Inside each suspension spring of a small robot, something must keep the coil straight and carry both travel stops. It hangs from a 5 mm steel bracket with a 9 mm hole; take the bracket's underside as datum. The spring has a 23 mm bore and reaches 126 mm down. A shoulder screw (8 mm shoulder, 70 mm long, M6 thread 11 mm long) hangs from the part's lower end, and the top of its head must sit 166 mm below the datum. A rubber ring, 19 mm across and 15 mm high, sits round that screw against the same end. The worst upward blow is about 630 N. It is damp there, and 400 are needed yearly.

The stop positions set the length: 166 mm less the 70 mm shoulder leaves 96 mm. A 20 mm diameter clears the spring by 1.5 mm all round, and the foot, 18 mm across inside its chamfer, seats all but the outer 0.5 mm of the rubber ring.

It is a solid bar turned from free-cutting steel, since most of the work is facing, drilling and tapping, and it is zinc plated for the damp. Even at the top, where thread and flats weaken the bar, the 630 N blow makes under 3 MPa.

The top has an M8 thread 18 mm deep for a bolt through the bracket. The foot has an M6 thread 13 mm deep, so the 11 mm screw thread runs home and its shoulder seats on the face. Two flats, 17 mm apart over the top 12 mm, let a spanner hold the part while the bolt is tightened. A 1 mm chamfer at the foot leads it into the coil.

The part in OpenSCAD (millimetres):

```openscad
// Spring guide. z = 0 is its foot, and its top, at z = 96, meets the bracket's underside.
// Its flats hold it while the bolt through the bracket is tightened; the shoulder screw seats on its foot.

$fn = 96;
eps = 0.01;

PIVOT_Y = 150;
BELLY_Z = 76;
SPRING_Y = -60;
TAIL_T = 12;
SPRING_SEAT = 3;
SPRING_FITTED = 126;
DROOP = 7.5;
GUIDE_D = 20;
GUIDE_FLATS = 17;
GUIDE_FLAT_L = 12;
DROOP_WASHER_D = 24;
DROOP_WASHER_T = 2;
SHOULDER_L = 70;
SPRING_Z = BELLY_Z + TAIL_T - SPRING_SEAT;
BRACKET_Z = SPRING_Z + SPRING_FITTED;
DROOP_Z = round(BELLY_Z - (PIVOT_Y - SPRING_Y + DROOP_WASHER_D / 2) * tan(DROOP));
GUIDE_Z = DROOP_Z - DROOP_WASHER_T + SHOULDER_L;
GUIDE_L = BRACKET_Z - GUIDE_Z;
PITCH = [[3, 0.5], [4, 0.7], [5, 0.8], [6, 1], [8, 1.25]];
SIDES = [-1, 1];

module hole(d, z0, z1) {
    translate([0, 0, min(z0, z1)])
        cylinder(d = d, h = abs(z1 - z0));
}

// Blind threads from the face at that height, down (depth > 0) or up, drilled three pitches deeper.
module tapped(d, face, depth) {
    pitch = lookup(d, PITCH);
    out = sign(depth);
    hole(d, face + out * eps, face - depth);
    hole(d - pitch, face + out * eps, face - depth - out * 3 * pitch);
}

GUIDE_THREAD = 18;
GUIDE_FOOT_THREAD = 13;
FOOT_CHAMFER = 1;
TOP_CHAMFER = 0.5;
GUIDE_PROFILE = [
    [0, 0],
    [GUIDE_D / 2 - FOOT_CHAMFER, 0],
    [GUIDE_D / 2, FOOT_CHAMFER],
    [GUIDE_D / 2, GUIDE_L - TOP_CHAMFER],
    [GUIDE_D / 2 - TOP_CHAMFER, GUIDE_L],
    [0, GUIDE_L]
];

difference() {
    rotate_extrude() polygon(GUIDE_PROFILE);
    tapped(8, GUIDE_L, GUIDE_THREAD);
    tapped(6, 0, -GUIDE_FOOT_THREAD);
    for (s = SIDES)
        translate([-GUIDE_D / 2, s * (GUIDE_FLATS / 2 + 2) - 2, GUIDE_L - GUIDE_FLAT_L])
            cube([GUIDE_D, 4, GUIDE_FLAT_L + eps]);
}
```
